Two AAA cells lie side by side in the battery bay of a toy remote. At one end each cell needs its own terminal, wired to the circuit board. One design serves both. Datum: the bay's end wall and its roof, mm.

- Pocket: between side wall and web, 10.35 wide at its mouth and 10.2 at the roof, with a slot 0.45 deep between end wall and ribs. The ribs' faces are 1.4 from the end wall.
- Cell axis: 5.35 from the roof, 5.3 from the side wall.
- One terminal meets a plus nub, 3.7 across. The other carries a soldered coil spring, 5.5 outside, of 0.5 wire.
- A cell put in backwards must not make contact on the plus side.
- The wire is soldered beyond the roof, which is 1.2 thick with a 2.4 wide slot. The circuit board is 3.4 from the roof's inner face.
- Contact force up to 5 N; current 33 mA.
- Pushed in by hand, and stays put in a 1 m fall.
- 400,000 a year.

At 33 mA resistance hardly matters, so plain DC01 steel, 0.3 mm thick and nickel plated, does the work of a dearer copper alloy. The nickel takes solder and resists rust. At this volume it is stamped.

The plate is 10 x 10 mm and slides into the slot. A barb on each side stands out 0.2 mm and bites into the plastic near the roof, so no other fastening is needed.

An embossed button, 3 mm across and 0.7 mm high, meets the plus nub. Its top is 1.0 mm from the end wall, behind the ribs' 1.4 mm, so the flat end of a reversed cell rests on the ribs and stays off it. The button's cone is 4.4 mm wide at the root and centres the spring's 4.5 mm inside.

A tag 1.8 mm wide runs 2.5 mm on through the roof. It ends 0.9 mm short of the board and has a 0.9 mm hole for the wire.

The model, in build123d:

```python
"""Terminal contact. Its back lies on the bay's end wall at z = 0, and the roof's inner face is at y = 10."""

import math
from build123d import *

DRAFT = 1
AAA_Z = 6.75
CONTACT_T, CONTACT_W, CONTACT_H, BUTTON_D, BUTTON_H = 0.3, 10, 10, 3, 0.7
BAY_ROOF = 12.1
BUTTON_Y = AAA_Z - BAY_ROOF + CONTACT_H
CONTACT_PITCH = 11.2
CONTACT_BARB = 0.2
TAG_W, TAG_L, TAG_HOLE_D = 1.8, 2.5, 0.9  # the tags end 0.9 under the board, which has no copper over the plus tag


def turned(*profile):
    """A solid of revolution about Z, from (radius, height) corners; a third number rounds that corner."""
    with BuildPart() as solid:
        with BuildSketch(Plane.XZ) as section:
            with BuildLine():
                Polyline([corner[:2] for corner in profile], close=True)
            make_face()
            for corner in (corner for corner in profile if len(corner) == 3):
                fillet(section.vertices().sort_by_distance(corner[:2])[0], corner[2])
        revolve(axis=Axis.Z)
    return solid.part


def peg(d, tip, root, draft=DRAFT):
    """A round boss or core pin, d across at its tip and drafted wider toward its root."""
    return turned((0, tip), (d / 2, tip), (d / 2 + abs(root - tip) * math.tan(math.radians(draft)), root), (0, root))


def both_sides(half):
    """The whole outline from its right half, anticlockwise."""
    return [Vector(x, y) for x, y in half[::-1]] + [Vector(-x, y) for x, y in half if x]


def contact_edge(cells):
    """Right edge of a contact plate, upward, with the barb that holds it in its slot."""
    x, barb = (CONTACT_W + (cells - 1) * CONTACT_PITCH) / 2, CONTACT_H - 2
    return [(x, 0), (x, barb - 0.3), (x + CONTACT_BARB, barb), (x + CONTACT_BARB, barb + 0.5), (x, barb + 1.2), (x - 0.3, CONTACT_H)]


def contact_plate(cells):
    """A plate in XY with a button toward +z for each cell: it meets the cell's plus, or seats the spring for its minus."""
    with BuildPart() as plate:
        with BuildSketch():
            Polygon(*both_sides(contact_edge(cells)[::-1]), align=None)
        extrude(amount=CONTACT_T)
        with Locations((0, BUTTON_Y)), GridLocations(CONTACT_PITCH, 0, cells, 1):
            add(peg(BUTTON_D, CONTACT_T + BUTTON_H, CONTACT_T, 45))
            add(peg(BUTTON_D, BUTTON_H, 0, 45), mode=Mode.SUBTRACT)
    return plate.part


with BuildPart() as contact:
    add(contact_plate(1))
    with BuildSketch() as tag:
        with Locations((0, CONTACT_H + TAG_L / 2)):
            Rectangle(TAG_W, TAG_L)
        fillet(tag.vertices().group_by(Axis.Y)[-1], 0.4)
        with Locations((0, CONTACT_H + TAG_L - TAG_W / 2)):
            Circle(TAG_HOLE_D / 2, mode=Mode.SUBTRACT)
    extrude(amount=CONTACT_T)

result = contact.part
```
